Lower hull of an 80 g ducted quadcopter; it carries the battery and takes the landings. Datum: x right, y forward from the rotors' centre, z up from the floor.

- Upper shell: seam z 13; 24 ahead of y 47.6; behind y -46 it ends at z 17.8, with the deck's edge between. A rib across each waist, x ±32 to ±33, comes down to the seam. 1.4 mm screws from below at (±15.2, ±41.4) and (±20.5, 0).
- Rotor air: 24.2 radius about (±38, ±27.7).
- Battery: 23.5 wide, z 2.3 to 16.65, slides from the tail to y 13 against a header that ends at y 16.3. Its latch barb, 5 wide, drops to z 1.6 at y -42.5. Fingers need its flanks behind y -42.5 and its underside behind y -45.
- Deck: underside z 16.8, screws (±14.9, 0).
- Video board: underside z 9.4, screws (±9.2, 25.6).
- Floor sensor: underside z 5, 5 mm lens at (0, 24), 1.35 mm holes at (3.2, 20.8) and (3.2, 27.2).
- Camera: 15.9 wide, back to y 40.4, in 4.7 mm ring seats on the axis y 50.5, z 24; its left arm, x -9.3 to -10.7, stops at z 20, y 48. Its flex, 12.5 wide at the tail, runs back to the video board at about z 12.
- Light boards: 2.8 x 1, upright from z 19.5 at (±10.7, 55.2).
- Warm air leaves at the front.
- Falls of 1 m; 200,000 a year.

The battery is the heaviest load and lies lowest, so the floor runs directly under it at z 1.2, on four stick-on pads with low rims that keep them from peeling. A flat fall then goes from battery to ground through this floor, not through the ducts.

The belly is moulded in ABS with 1 mm walls. The seam crosses the camera's axis, so each ring seat is an open half and needs no slide. A thin flange reaches out to the shell screws and is cut back to 24.5 mm from the rotor axes, clear of the air.

A cross wall at y 16.45 stands about 0.1 mm ahead of the header and backs it when the battery is pushed home; the deck rests on its top. A 6 mm window takes the latch barb. Behind it, floor and lower flanks are cut away for finger and thumb.

Bosses 3.2 mm across hold the deck and video board. The chin rises at 34° toward the nose and has slots to let the warm air out.

CAD program (FreeCAD, mm):

```python
"""Belly."""

import math

import FreeCAD as App
import Part
from FreeCAD import Vector

WALL = 1.0
LEAST_DRAFT = 0.6  # on posts, ribs and deep walls
SHUT_OFF = 4  # lean of the edges along which cavity and core close on each other
COVE = WALL / 2  # in the corners between walls
PLAY = 0.15  # a side, between mouldings
FAR = 90  # beyond every piece
PILOT_D, CLEAR_D, BOSS_D = 1.1, 1.6, 3.2  # for thread-forming screws 1.4
PILOT_DEEP = 4.6
LEAD_IN = 0.25
Z_BELLY = 1.2
Z_SPLIT = 13  # frame on belly, and the ducts' outlet
Z_DECK = 16.8
Z_TILT = 24
Z_TOP = 36
ROTOR_X, ROTOR_Y = 38, 27.7
WAIST_RIB_X = 32  # inner face of the upper shell's rib, against which the locating tabs stand
CORNER_BOSS = (13.6, 17.4, 43.1)  # x from, x to, y to
SHELL_SCREWS = [(s * x, y) for s in (1, -1) for x, y in ((15.2, 41.4), (20.5, 0), (15.2, -41.4))]
TAIL_Y, TAIL_R, TAIL_CORNER_R = -50.7, 66, 3.2
NOSE_Y = 60.2
NOSE_R = 35
NOSE_CORNER_R = 1.5
PLAN_HALF = 13.8
FORK_HALF, FORK_Y, FORK_R = 8.1, 40.1, 1.5
TAIL_STEP, NOSE_STEP = (-45.9, -44.9), (44.6, 47.6)  # the seam rises to the deck, and to the tilt axis
TILT_Y = 50.5
TRUNNION_D = 3
BUSH_T, BUSH_SQUEEZE = 1, 0.15  # each trunnion turns in an O-ring 3 x 1, which leaves it no play
CRANK_X = 9.3
CRANK_T = 1.4
CRANK_L = 3.5
CRANK_END_R = 1.3
CRANK_ANGLE = -45  # under the level, with the camera level
STOP_GAP = 0.2
BELLY_HALF, BELLY_EDGE_R = 13.15, 2.4
KEEL = ((33, Z_BELLY, 14), (57, 17.2, 8), (61.5, 27, 0))  # y, z and radius of the chin's corners
FLANGE_R = 24.5
END_WALL_Y = 16.45
FLOW_Y = 24
FLOW_LENS_D = 5
Z_FLOW = 5
FLOW_PEGS, FLOW_PEG_D, FLOW_POST_D = [(3.2, 3.2), (3.2, -3.2)], 1.2, 2.6  # both on one side, so the module fits one way only
VENT_W, CHIN_VENTS = 1.2, (((-8, -5.6, 5.6, 8), 20.4, 4.5), ((-7.2, -4.8, -2.4, 0, 2.4, 4.8, 7.2), 33, 5.5))  # rows of slots: xs, y, length
FLEX_GATE = (13.6, 10.4)  # opening in the fork's wall: width and z of its sill
FINGER_X, FINGER_Y, Z_FINGER, FLOOR_END = 9.5, (-39, -42), 11.4, -44.6  # the tail is cut away, for finger and thumb to take the battery
EAR_END = -48.6  # of the flanks, under the deck
FEET = [(s * 7.2, y) for s in (1, -1) for y in (26.4, -35)]
FOOT_D = 4.5
FOOT_RIM = 0.4
DECK_SCREWS = [(14.9, 0), (-14.9, 0)]
Z_VIDEO = 9.4
VIDEO_SCREWS = [(9.2, 25.6), (-9.2, 25.6)]
LIGHT_T = 1.0
LIGHT_Y = 54.7
Z_LIGHT = 19.5
BLADE_X = 6.8
LATCH_Y = -42.5
LATCH_RAMP = 2
BARB_W = 5
LATCH_SLACK = 0.3
BUSH_BORE = TRUNNION_D + 2 * BUSH_T * (1 - BUSH_SQUEEZE)
CRANK_TIP = (CRANK_L * math.cos(math.radians(CRANK_ANGLE)), CRANK_L * math.sin(math.radians(CRANK_ANGLE)))
STOP_Y, STOP_Z = TILT_Y - CRANK_TIP[0], CRANK_END_R + STOP_GAP - CRANK_TIP[1]  # the left crank meets a stop this far under and over the axis


def tan(degrees):
    return math.tan(math.radians(degrees))


def span(x0, x1, y0, y1, z0, z1):
    """A block between two corners."""
    return Part.makeBox(abs(x1 - x0), abs(y1 - y0), abs(z1 - z0), Vector(min(x0, x1), min(y0, y1), min(z0, z1)))


def rib(x0, x1, y0, y1, tip, root, draft=LEAST_DRAFT):
    """A rib of this plan at its tip, which thickens toward its root."""
    x0, x1 = min(x0, x1), max(x0, x1)
    ends = []
    for z, more in ((tip, 0), (root, abs(root - tip) * tan(draft))):
        a, b, c, d = x0 - more, x1 + more, y0 - more, y1 + more
        ends.append(Part.makePolygon([Vector(a, c, z), Vector(b, c, z), Vector(b, d, z), Vector(a, d, z), Vector(a, c, z)]))
    return Part.makeLoft(ends, True, True)


def post(x, y, d, tip, root, seam=0):
    """A round post of diameter d at its tip, which thickens toward its root."""
    radii = {tip: d / 2, root: d / 2 + abs(root - tip) * tan(LEAST_DRAFT)}
    low, high = sorted(radii)
    cone = Part.makeCone(radii[low], radii[high], high - low, Vector(x, y, low))
    return cone.rotated(Vector(x, y, 0), Vector(0, 0, 1), seam)


def pin(x, y, d, z0, z1):
    return Part.makeCylinder(d / 2, abs(z1 - z0), Vector(x, y, min(z0, z1)))


def pilot(x, y, mouth, floor, d=PILOT_D, draft=LEAST_DRAFT):
    """A pilot hole with its lead-in; it has its size halfway down."""
    deep = mouth - floor
    lean = deep / 2 * tan(draft)
    down = Vector(0, 0, -1)
    lead_in = Part.makeCone(d / 2 + LEAD_IN, d / 2 + lean, LEAD_IN, Vector(x, y, mouth), down)
    return lead_in.fuse(Part.makeCone(d / 2 + lean, d / 2 - lean, deep - LEAD_IN, Vector(x, y, mouth - LEAD_IN), down))


def axle(d, x0, x1, y=0.0, z=0.0):
    return Part.makeCylinder(d / 2, abs(x1 - x0), Vector(min(x0, x1), y, z), Vector(1, 0, 0))


def across(outline, x0, x1):
    """An outline of (y, z) points, drawn from x0 to x1."""
    points = [Vector(min(x0, x1), y, z) for y, z in outline]
    return Part.Face(Part.makePolygon(points + points[:1])).extrude(Vector(abs(x1 - x0), 0, 0))


def bend(x, y, r, start, end, z=0.0):
    """Start, middle and end of an arc about x, y, between two angles."""
    angles = [math.radians(a) for a in (start, (start + end) / 2, end)]
    return [Vector(x + r * math.cos(a), y + r * math.sin(a), z) for a in angles]


def closed(arcs):
    """A closed wire of these arcs, with lines where they don't meet."""
    edges = []
    for arc, following in zip(arcs, arcs[1:] + arcs[:1]):
        edges.append(Part.Arc(*arc).toShape())
        if arc[2].distanceToPoint(following[0]) > 1e-6:
            edges.append(Part.makeLine(arc[2], following[0]))
    return Part.Wire(edges)


def rounded(half, y0, y1, r, z):
    """A rectangle with round corners, from -half to half."""
    corners = ((half - r, y0 + r, -90), (half - r, y1 - r, 0), (r - half, y1 - r, 90), (r - half, y0 + r, 180))
    return closed([bend(x, y, r, a, a + 90, z) for x, y, a in corners])


def both_sides(shape):
    return [shape, shape.mirror(Vector(0, 0, 0), Vector(1, 0, 0))]


def inset(points, distance):
    """The corners of a polyline that runs this far to the right of the given one."""
    rights = [Vector(b[1] - a[1], a[0] - b[0], 0).normalize() for a, b in zip(points, points[1:])]
    corners = []
    for p, m, n in zip(points, rights[:1] + rights, rights + rights[-1:]):
        corner = Vector(p[0], p[1], 0) + (m + n) * (distance / (1 + m.dot(n)))
        corners.append((corner.x, corner.y))
    return corners


def fuselage_plan(wall, z):
    """The arcs of tail and nose."""
    half, tail, nose = PLAN_HALF - wall, TAIL_R - wall, NOSE_R - wall
    tail_y, nose_y = TAIL_Y + TAIL_R, NOSE_Y - NOSE_R
    r, s = TAIL_CORNER_R - wall, max(NOSE_CORNER_R - wall, 0.4)
    rear, front = tail_y - math.sqrt((tail - r)**2 - (half - r)**2), nose_y + math.sqrt((nose - s)**2 - (half - s)**2)
    a, b = math.degrees(math.asin((half - r) / (tail - r))), math.degrees(math.asin((half - s) / (nose - s)))
    return closed([
        bend(0, tail_y, tail, -90 - a, -90 + a, z),
        bend(half - r, rear, r, -90 + a, 0, z),
        bend(half - s, front, s, 0, 90 - b, z),
        bend(0, nose_y, nose, 90 - b, 90 + b, z),
        bend(s - half, front, s, 90 + b, 180, z),
        bend(r - half, rear, r, 180, 270 - a, z),
    ])


def fork_slot(wall, tip, root):
    """The gap between the cheeks, which opens toward root."""
    ends = []
    for z, more in ((tip, wall), (root, wall + abs(root - tip) * tan(LEAST_DRAFT))):
        ends.append(rounded(FORK_HALF + more, FORK_Y - more, FORK_Y + FAR + more, FORK_R + more, z))
    return Part.makeLoft(ends, True, True)


def under_seam(tail_z, half=PLAN_HALF + 2):
    """All that lies under the seam between frame and belly."""
    seam = [(-FAR, tail_z), (TAIL_STEP[0], tail_z), (TAIL_STEP[1], Z_SPLIT), (NOSE_STEP[0], Z_SPLIT), (NOSE_STEP[1], Z_TILT), (FAR, Z_TILT)]
    middle = across([*seam, (FAR, -FAR), (-FAR, -FAR)], -half, half)
    return middle.fuse(span(-FAR, FAR, -FAR, FAR, -FAR, Z_SPLIT)).removeSplitter()


def flex_gate():
    """The belly's part of the opening in the fork's wall, for the camera's flex and the cooling air."""
    width, z = FLEX_GATE
    return rib(-width / 2, width / 2, FORK_Y - 2 * WALL, FORK_Y + WALL, z, Z_SPLIT + 1, 3)


def trunnion_bores():
    """The seats of the two O-rings, eased at the seam so that closing the shells doesn't nip them."""
    r = BUSH_BORE / 2
    eased = [(TILT_Y + y, Z_TILT + z) for y, z in ((r + 0.3, 0), (r - 0.3, 1), (0.3 - r, 1), (-r - 0.3, 0), (0.3 - r, -1), (r - 0.3, -1))]
    return both_sides(axle(BUSH_BORE, FORK_HALF - 1, CRANK_X, TILT_Y, Z_TILT).fuse(across(eased, FORK_HALF - 1, CRANK_X)).removeSplitter())


def belly_hull(wall=0.0):
    """The belly, solid; with a wall, the room in it, which is open at the tail."""
    keel = inset([(TAIL_Y - 5, Z_BELLY), *[corner[:2] for corner in KEEL]], -wall)
    high = KEEL[-1][1] - 1 + wall / 2

    def half(z):
        return BELLY_HALF - wall + (z - Z_SPLIT) * tan(LEAST_DRAFT)

    hull = across([*keel, (keel[-1][0], FAR), (keel[0][0], FAR)], -PLAN_HALF - 1, PLAN_HALF + 1)
    for (y, z), (_, _, radius) in zip(keel[1:-1], KEEL):
        hull = hull.makeFillet(radius - wall, [e for e in hull.Edges if e.CenterOfMass.distanceToPoint(Vector(0, y, z)) < 0.1])
    flanks = [(half(0), 0), (half(high), high), (-half(high), high), (-half(0), 0), (half(0), 0)]
    section = Part.Face(Part.makePolygon([Vector(x, -FAR, z) for x, z in flanks]))
    hull = hull.common(section.extrude(Vector(0, 2 * FAR, 0)))
    edges = []
    for e in hull.Edges:
        c = e.CenterOfMass
        if abs(c.x) > FORK_HALF and c.z < high - 0.1 and c.y > keel[0][0] + 0.1:
            edges.append(e)
    hull = hull.makeFillet(BELLY_EDGE_R - wall, edges)
    plan = Part.makeLoft([fuselage_plan(wall + (Z_TILT - z) * tan(LEAST_DRAFT), z) for z in (0, high + 1)], True, True)
    if wall:
        plan = plan.fuse(span(-FAR, FAR, -FAR, 0, 0, high + 1)).removeSplitter()
    hull = hull.common(plan).cut(fork_slot(wall, high + 1, 0)).removeSplitter()
    if wall == WALL:  # a cove where the fork's wall stands on the chin
        edges = []
        for e in hull.Edges:
            c = e.CenterOfMass
            if abs(c.x) < CRANK_X and FORK_Y - 2 * WALL < c.y < LIGHT_Y and max(v.Z for v in e.Vertexes) < high - 1:
                edges.append(e)
        hull = hull.makeFillet(COVE, edges)
    return hull


def belly_flange():
    low = Z_SPLIT - WALL - COVE
    flange = Part.Face(rounded(CORNER_BOSS[1], -CORNER_BOSS[2], CORNER_BOSS[2], 1, low)).extrude(Vector(0, 0, Z_SPLIT - low))
    flange = flange.fuse(span(-WAIST_RIB_X - WALL, WAIST_RIB_X + WALL, -ROTOR_Y / 2, ROTOR_Y / 2, low, Z_SPLIT))
    for y in (-ROTOR_Y, ROTOR_Y):
        flange = flange.cut(both_sides(pin(ROTOR_X, y, 2 * FLANGE_R, 0, Z_TOP)))
    # thinned from below, which leaves a cove against each flank
    under = span(BELLY_HALF - 0.03, FAR, -FAR, FAR, 0, Z_SPLIT - WALL)
    under = under.makeFillet(COVE, [e for e in under.Edges if e.CenterOfMass.x < BELLY_HALF and e.CenterOfMass.z > Z_SPLIT - WALL - 0.1])
    return flange.cut(both_sides(under)).removeSplitter()


def finger_openings():
    return both_sides(across([(-FAR, 0), (FINGER_Y[0], 0), (FINGER_Y[1], Z_FINGER), (-FAR, Z_FINGER)], FINGER_X, PLAN_HALF))


def behind_ears():
    return across([(-FAR, 0), *[(EAR_END + (Z_DECK - z) * tan(SHUT_OFF), z) for z in (0, Z_TOP)], (-FAR, Z_TOP)], -PLAN_HALF - 1, PLAN_HALF + 1)


def chin_vents():
    slots = []
    for xs, y, length in CHIN_VENTS:
        run = (length - VENT_W) / 2
        for x in xs:
            slot = closed([bend(x, y + run, VENT_W / 2, 0, 180), bend(x, y - run, VENT_W / 2, 180, 360)])
            slots.append(Part.Face(slot).extrude(Vector(0, 0, Z_VIDEO)))
    return slots


def make_belly():
    floor = Z_BELLY + WALL / 2
    # the seams of these cones lie where the posts run into each other, so each cone stays one face
    ribs = post(0, FLOW_Y, FLOW_LENS_D + 2 * WALL + 0.2, Z_FLOW, floor, seam=45)
    pieces = []
    for x, y in FLOW_PEGS:
        pieces.append(post(x, FLOW_Y + y, FLOW_POST_D, Z_FLOW, floor, seam=math.degrees(math.atan2(-y, -x))))
        peg = pin(x, FLOW_Y + y, FLOW_PEG_D, Z_FLOW, Z_FLOW + 1.4)
        pieces.append(peg.makeChamfer(LEAD_IN, [e for e in peg.Edges if e.CenterOfMass.z > Z_FLOW + 1.3]))
    pieces += [post(x, y, BOSS_D, Z_VIDEO, floor) for x, y in VIDEO_SCREWS]
    # slots for the light boards, and the stop for the level camera
    pieces += both_sides(rib(FORK_HALF, PLAN_HALF, LIGHT_Y - WALL - PLAY, NOSE_Y, Z_LIGHT, Z_SPLIT))
    pieces += both_sides(span(FORK_HALF, PLAN_HALF, LIGHT_Y + LIGHT_T + PLAY, NOSE_Y, Z_LIGHT, Z_LIGHT + 2.8))
    pieces += both_sides(span(CRANK_X + CRANK_T + 0.3, PLAN_HALF, LIGHT_Y - WALL - PLAY, LIGHT_Y - PLAY, Z_LIGHT, Z_LIGHT + 2.8))
    pieces.append(rib(-FORK_HALF, -CRANK_X - CRANK_T, STOP_Y - WALL / 2, STOP_Y + WALL / 2, Z_TILT - STOP_Z, Z_VIDEO))
    ribs = ribs.multiFuse(pieces).removeSplitter().common(belly_hull(WALL / 2))

    belly = belly_flange().cut(fork_slot(WALL / 2, Z_TILT, 0))
    belly = belly.fuse(belly_hull()).removeSplitter()
    belly = belly.cut(belly_hull(WALL)).common(under_seam(Z_DECK)).removeSplitter()
    belly = belly.fuse(ribs)
    belly = belly.fuse(rib(-BLADE_X - 3, BLADE_X + 3, END_WALL_Y, END_WALL_Y + WALL, Z_DECK, floor)).removeSplitter()  # backs the battery's header and carries the deck
    edges = []
    for e in belly.Edges:
        c = e.CenterOfMass
        if floor <= c.z <= floor + WALL and END_WALL_Y - COVE <= c.y <= END_WALL_Y + WALL + COVE:
            edges.append(e)
    belly = belly.makeFillet(COVE, edges)
    tab = span(WAIST_RIB_X - PLAY - WALL, WAIST_RIB_X - PLAY, -2.4, 2.4, Z_SPLIT, Z_SPLIT + 1.5)  # locate the frame
    tab = tab.makeChamfer(LEAD_IN, [e for e in tab.Edges if e.CenterOfMass.z > Z_SPLIT + 1.4])
    belly = belly.multiFuse([post(x, y, BOSS_D, Z_DECK, Z_SPLIT) for x, y in DECK_SCREWS] + both_sides(tab)).removeSplitter()
    belly = belly.cut([pilot(x, y, Z_DECK, Z_SPLIT - 0.2) for x, y in DECK_SCREWS])
    belly = belly.cut([pilot(x, y, Z_VIDEO, Z_VIDEO - PILOT_DEEP) for x, y in VIDEO_SCREWS])
    belly = belly.cut([pin(x, y, CLEAR_D, Z_SPLIT - 2, Z_SPLIT + 1) for x, y in SHELL_SCREWS])
    belly = belly.cut(pin(0, FLOW_Y, FLOW_LENS_D + 0.2, 0, Z_VIDEO))
    belly = belly.cut(chin_vents())
    belly = belly.cut(trunnion_bores())
    belly = belly.cut(flex_gate())
    feet = [post(x, y, FOOT_D + 2 * (PLAY + WALL), Z_BELLY - FOOT_RIM, Z_BELLY).cut(pin(x, y, FOOT_D + 2 * PLAY, 0, Z_BELLY)) for x, y in FEET]
    belly = belly.multiFuse(feet).removeSplitter()
    # window for the battery's barb; behind it floor and flanks are open, and lay bare the release pad and the grips
    belly = belly.cut(span(-BARB_W / 2 - 0.5, BARB_W / 2 + 0.5, LATCH_Y - LATCH_SLACK, LATCH_Y + LATCH_RAMP + 0.4, 0, Z_BELLY + 2 * WALL))
    belly = belly.cut(span(-FINGER_X, FINGER_X, -FAR, FLOOR_END, 0, Z_BELLY + 2 * WALL))
    belly = belly.cut(finger_openings())
    belly = belly.cut(behind_ears())
    return belly.removeSplitter()


result = make_belly()
Part.show(result)
```
